- Joins the outer end of a fixed wheel axle to the armour plate of a combat robot, and holds the wheel's bearings endwise.
- Datum: the plate's inner face; distances run inward.
- The axle is 25 mm, ends 14 mm in and has an M10 thread in its end.
- The outer wheel bearing's face is 52 mm in. Only its inner ring, up to 33.6 mm across, may be touched. The rings rest against a collar at the axle's other end.
- The 4 mm plate has 9 mm holes on a 62 mm circle and a central 8 mm hole for a key.
- The tyre's side is 17 mm in.
- Wheel load: 775 N standing with a full lift, far more in a drop or a ram.
- Eight a year. It leaves the robot together with the wheel.

One piece can do both jobs if it has a plate for the armour and a sleeve for the bearings. It is turned from 6061, because there are four and the robot is short of mass.

The plate is 78 mm across and 12 mm thick, which leaves 5 mm to the tyre. Two M8 threads on the 62 mm circle run right through it, so the screws come from outside and need no nuts.

The sleeve is 33 mm outside, and so meets only the inner ring. Its 25.05 mm bore slides over the axle and ends 1 mm beyond the axle's tip. A countersunk M10 screw therefore draws the sleeve against the bearings before anything else touches. The screw's head sinks below the face, so the support sits flat on the armour, and the key still reaches it through the plate.

The part in CadQuery (millimetres):

```python
"""Axle support. The end screw draws its sleeve against the bearings.

Drawn at its distance from the robot's centre plane: the armour's inner face lies on z = 396, and inward is -z.
"""

import cadquery as cq

CLEAR = {3: 3.4, 4: 4.5, 5: 5.5, 6: 6.6, 8: 9, 10: 11, 12: 13}  # clearance holes
EDGE = 0.5  # lead-in chamfer
OUTER_Y = 396
WHEEL_BEARING = (25, 52, 15)  # 6205-2RS with C3 play: its tight seat closes the raceway by 0.01
HUB_FROM = 207
HUB_TO = 345
BEARING_Y = (HUB_FROM + 1, HUB_TO - 1 - WHEEL_BEARING[2])
AXLE_D, AXLE_COLLAR, AXLE_TO = 25, 32, 382
SUPPORT_D, SUPPORT_T, SUPPORT_CIRCLE = 78, 12, 62
HEADS = {"cap": {6: (10, 6, 5), 8: (13, 8, 6)},
         "button": {3: (5.7, 1.65, 2), 4: (7.6, 2.2, 2.5), 5: (9.5, 2.75, 3), 6: (10.5, 3.3, 4), 8: (14, 4.4, 5), 10: (17.5, 5.5, 6)},
         "sunk": {6: (13.44, 3.72, 4), 10: (22.4, 6.2, 6)},
         "hex": {6: (10, 4, 0), 8: (13, 5.3, 0), 10: (16, 6.4, 0), 12: (18, 7.5, 0)}}


def half_section(*corners):
    """A sketch to revolve about z, through corners (diameter, z) or (diameter, z, chamfer)."""
    points, flat = [], [cq.Vector(c[0] / 2, c[1]) for c in corners]
    for k, corner in enumerate(corners):
        here, neighbours = flat[k], (flat[k - 1], flat[(k + 1) % len(flat)])
        points += [here + (other - here).normalized() * corner[2] for other in neighbours] if len(corner) > 2 else [here]
    return cq.Workplane("XZ").polyline(points).close()


SUPPORT_FROM = BEARING_Y[1] + WHEEL_BEARING[2]

head, bore, back = HEADS["sunk"][10][0], AXLE_D + 0.05, OUTER_Y - SUPPORT_T
support = (
    half_section((bore, SUPPORT_FROM, EDGE), (AXLE_COLLAR + 1, SUPPORT_FROM, EDGE), (AXLE_COLLAR + 1, back), (SUPPORT_D, back, EDGE), (SUPPORT_D, OUTER_Y, EDGE),
                 (head + 0.6, OUTER_Y), (CLEAR[10], OUTER_Y - 0.3 - (head - CLEAR[10]) / 2), (CLEAR[10], AXLE_TO + 1), (bore, AXLE_TO + 1))
    .revolve(360, (0, 0, 0), (0, 1, 0))
    .copyWorkplane(cq.Workplane("XY", origin=(0, 0, OUTER_Y)))
    .polarArray(SUPPORT_CIRCLE / 2, 0, 360, 2)
    .hole(8, SUPPORT_T)  # M8
)

result = support
```
